- This part forms the hinge barrel of a wheelchair leg rest's swinging beam.
- It is welded through a 19 mm cross hole in the beam, which is 35 mm wide, and stands out equally on both sides.
- The beam hangs between two fixed ears whose inner faces are 100 mm apart.
- A 12 mm pin runs from ear to ear. The barrel turns on it in two flanged polymer bushes, 14 mm outside and 12 mm long including a 1 mm flange that faces the ear.
- The ears are welded and powder coated, so allow 0.5 mm of side play at each.
- Load: up to 6,000 N across the hinge, shared by both bushes; 81 degrees of slow swing.
- Splash water. 2,000 a year.

Between the ears there are 100 mm. Two 1 mm flanges and 0.5 mm of play on each side leave 97 mm for the barrel.

The outside follows the beam's 19 mm hole and the bore follows the bushes, 14 mm. That leaves a wall of 2.5 mm. Each bush carries 3,000 N at about 25 mm from the beam's side, so the tube bends with 75 N m at the weld. Its section modulus is 475 mm³: 158 MPa, which S235 carries without help from the pin.

I saw it from 19 × 3 mm tube, whose 13 mm bore leaves 0.5 mm a side to be bored out. Doing that after welding lines up both bush seats in one pass and removes the weld's distortion. The ends stay plain, because the bush flanges cover them.

The part in FreeCAD (millimetres):

```python
"""Hinge tube."""

import FreeCAD as App
import Part
from FreeCAD import Vector

SIDE_FLOAT = 0.5  # beside rolled plate, welds and powder coat
EAR_IN = 50
HINGE_TUBE_D = 19
HINGE_PIN_D = 12
BUSH_WALL = 1

HINGE_TUBE_OUT = EAR_IN - BUSH_WALL - SIDE_FLOAT
bore = HINGE_PIN_D + 2 * BUSH_WALL
outside = HINGE_TUBE_D
length = 2 * HINGE_TUBE_OUT

ring = Part.makeCylinder(outside / 2, length).cut(Part.makeCylinder(bore / 2, length))

result = ring
Part.show(result)
```
